We need the bearing block for the suspension arm of an indoor delivery robot's drive wheel. It hangs under a flat 3 mm steel chassis plate and holds a 12 mm pivot pin across the robot. Datum is the middle of the pin's axis.

- The plate's underside lies 51 mm above it.
- The arm's hub, with its bush flanges, is 72 mm wide along the pin and must turn freely with little side play.
- Within 25 mm fore and aft of the pin, the swinging arm reaches up to 31 mm above the axis.
- Nothing may hang more than 20 mm below the axis, or reach more than 55 mm to either side.

Worst loads at the pin: 300 N vertical, 240 N fore and aft, and a 30 N m twist about the fore-and-aft axis, because the wheel stands outboard. The wheel's alignment must return after service. Floors are mopped daily. 200 a year.

The pin needs support on both sides of a 72 mm hub, so the block is a fork. Its mouth is 72.3 mm wide, which leaves 0.3 mm of play.

The twist sets the ears: 30 N m over the 84 mm between their middles is about 360 N. With half of the vertical load added, and half of the fore-and-aft load across it, an ear bears about 520 N. On a 12 mm pin in a 12 mm ear that is 3.6 N/mm², light work for 6061-T6. At 200 a year I mill it from plate and ream both ears in one pass, which keeps the bores in line.

The bridge is 17.5 mm thick. It leaves 33.5 mm above the axis for the arm and gives M6 screws nearly three diameters of thread. Four screws spread the load, and two 5 mm dowels, 38 mm apart, restore the alignment. Radii of 8.5 mm join ears and bridge, and the mouth has a 1 mm lead-in for the hub. Bare 6061 stands up to mop water, so it needs no coating.

The part in FreeCAD (millimetres):

```python
"""Pivot block. Its origin lies on the pivot, midway between the ears; the pin enters from +x."""

import FreeCAD as App
import Part
from FreeCAD import Vector

CHASSIS_Z = 96
PIVOT_Z = 45
BOSS_L = 70
PIVOT_D = 12
EAR_T = 12
EAR_PLAY = 0.3
BLOCK_L, BLOCK_BRIDGE, BLOCK_UNDER, BLOCK_SCREWS, DOWEL = 50.8, 17.5, 13, (24, 19), (5, 12)
BLOCK_W = BOSS_L + 2 + EAR_PLAY + 2 * EAR_T


def four(x, y):
    return [(-x, -y), (x, -y), (-x, y), (x, y)]


LEFT = Vector(1, 0, 0)
BLOCK_DOWELS = [(0, s * BLOCK_SCREWS[1]) for s in (-1, 1)]


def pivot_block_outline():
    """The fork in x and z, with a lead-in at its mouth."""
    top, outer, inner = CHASSIS_Z - PIVOT_Z, BLOCK_W / 2, BLOCK_W / 2 - EAR_T
    half = [(outer, top), (outer, -BLOCK_UNDER), (inner + 1, -BLOCK_UNDER), (inner, 1 - BLOCK_UNDER), (inner, top - BLOCK_BRIDGE)]
    points = half[::-1] + [(-x, z) for x, z in half]
    points.append(points[0])
    return Part.Face(Part.makePolygon([Vector(x, -BLOCK_L / 2, z) for x, z in points]))


block = pivot_block_outline().extrude(Vector(0, BLOCK_L, 0))

# The two inner corners under the bridge
bridge_z = CHASSIS_Z - PIVOT_Z - BLOCK_BRIDGE
corners = [e for e in block.Edges
           if abs(e.CenterOfMass.y) < 0.01 and abs(e.CenterOfMass.z - bridge_z) < 0.01]
block = block.makeFillet(8.5, corners)

# Pivot hole through both ears, countersunk where the pin enters
block = block.cut(Part.makeCylinder(PIVOT_D / 2, BLOCK_W + 2, Vector(-BLOCK_W / 2 - 1, 0, 0), LEFT))
block = block.cut(Part.makeCone(PIVOT_D / 2, PIVOT_D / 2 + 0.5, 0.5, Vector(BLOCK_W / 2 - 0.5, 0, 0), LEFT))

# Screw and dowel holes through the bridge
for d, places in ((6, four(*BLOCK_SCREWS)), (DOWEL[0], BLOCK_DOWELS)):
    for x, y in places:
        block = block.cut(Part.makeCylinder(d / 2, BLOCK_BRIDGE + 2, Vector(x, y, bridge_z - 1)))

result = block
Part.show(result)
```
